- Carries a tube gripper and its solenoid beside an upright slide.
- Datum: the gripper's axis, on this part's underside; y points toward the slide.
- Solenoid above: body Ø32, with a threaded nose M16 × 1 that is 11 long and points down.
- Gripper body below: flange 32 square, M3 threads at x ±12.5, y 0, and a recess Ø16.2 × 3.5 that takes the end of the nose.
- The slide's lower end rests on top: 11 wide, centred at x −4, from y 16.5 to 63, with M3 threads at y 26 and 56.
- Load: up to 20 N upward on the axis when the gripper hits something; the solenoid's 30 N stays between solenoid and gripper.
- Room over the whole travel: x −22 to 22, where the leads' loop hangs, and y −17.5 to 66.5, between the cover's pillars. On the left the slide's rail reaches x −14.5 from y 32 to 44, and the lower stop block x −10.5 from y 53 to 65. On the right the lead screw takes x 5 to 13 from y 34 to 42.
- Dry room. 40 needed a year.

The solenoid's nose settles the thickness. It is 11 mm long and the recess below takes 3.5 mm, so the shelf must be at least 7.5 mm thick. At 8 mm the nose has eight turns of thread and enters the recess by 3 mm.

The gripper body's two screws lie under the solenoid, 12.5 mm from the axis where its body reaches 16 mm. They are countersunk from above, so the solenoid sits flat over them and goes in after them.

Round the axis the shelf is 36 × 32 mm. From there a tongue as wide as the slide runs back under it to y 63 and takes both slide screws. At its root, 20 N × 16 mm on an 11 × 8 mm section gives 320 / 117 = 2.7 MPa, so the width can follow the slide. The inner corners have R4.5 for the cutter.

I mill it from aluminium plate and anodise it.

The model, in FreeCAD:

```python
"""Gripper shelf."""

import FreeCAD as App
import Part
from FreeCAD import Vector

UP = Vector(0, 0, 1)
DOWN = Vector(0, 0, -1)
CLEAR = {3: 3.4, 4: 4.5, 5: 5.5, 6: 6.6, 8: 9}


def grid(xs, ys, zs):
    """Every point with one of these x, y and z; each is a number or several."""
    xs, ys, zs = ([v] if isinstance(v, (int, float)) else v for v in (xs, ys, zs))
    return [(x, y, z) for x in xs for y in ys for z in zs]


def pair(half, middle=0):
    return (middle - half, middle + half)


SIZE_12 = (12, 8, 10, 25, 13, 3, 27, 34.7, 21.7, 15, 20, 3.5)
TOP_12 = SIZE_12[4]
SLIDE_T = 11
SLIDE_Y = (-21.5, 25)
SLIDE_SCREW_Y = (-12, 18)
LINK_X = TOP_12 + SLIDE_T / 2
GRIP_X = 22.5
GRIP_Y = -38
SHELF_T = 8
SHELF_HALF = 18
BODY_FLANGE = 32
BODY_SCREW_R = 12.5
SOLENOID_M = 16


def drill(shape, way, points, d, depth):
    """Holes into a face that looks this way."""
    return shape.cut([Part.makeCylinder(d / 2, depth, Vector(*p), -way) for p in points])


def countersink(shape, way, points, m, depth=None):
    """For ISO 10642 heads; with a depth, over a clearance hole."""
    if depth:
        shape = drill(shape, way, points, CLEAR[m], depth)
    return shape.cut([Part.makeCone(1.12 * m, m / 2, 0.62 * m, Vector(*p), -way) for p in points])


def profile(corners):
    """A face from square corners (u, v, radius)."""
    points = [Vector(u, v, 0) for u, v, radius in corners]
    arcs = []
    for i, (u, v, radius) in enumerate(corners):
        p = points[i]
        back = (points[i - 1] - p).normalize()
        ahead = (points[(i + 1) % len(points)] - p).normalize()
        inward = back + ahead
        middle = p + inward * radius - inward.normalize() * radius
        arcs.append((p + back * radius, middle, p + ahead * radius))
    edges = []
    for arc, following in zip(arcs, arcs[1:] + arcs[:1]):
        edges.append(Part.Arc(*arc).toShape())
        edges.append(Part.LineSegment(arc[2], following[0]).toShape())
    return Part.Face(Part.Wire(edges))


SHELF_SCREWS = grid(LINK_X - GRIP_X, [y - GRIP_Y for y in SLIDE_SCREW_Y], 0)
BODY_SCREWS = grid(pair(BODY_SCREW_R), 0, SHELF_T)

half, (left, right), end = BODY_FLANGE / 2, pair(SLIDE_T / 2, LINK_X - GRIP_X), SLIDE_Y[1] - GRIP_Y
outline = profile([
    (-SHELF_HALF, -half, 3),
    (SHELF_HALF, -half, 3),
    (SHELF_HALF, half, 3),
    (right, half, 4.5),
    (right, end, 2),
    (left, end, 2),
    (left, half, 4.5),
    (-SHELF_HALF, half, 3),
])
shelf = outline.extrude(Vector(0, 0, SHELF_T))
shelf = drill(shelf, DOWN, [(0, 0, 0)], SOLENOID_M, SHELF_T)  # M16 x 1
shelf = countersink(shelf, UP, BODY_SCREWS, 3, SHELF_T)
shelf = drill(shelf, DOWN, SHELF_SCREWS, CLEAR[3], SHELF_T)

result = shelf
Part.show(result)
```
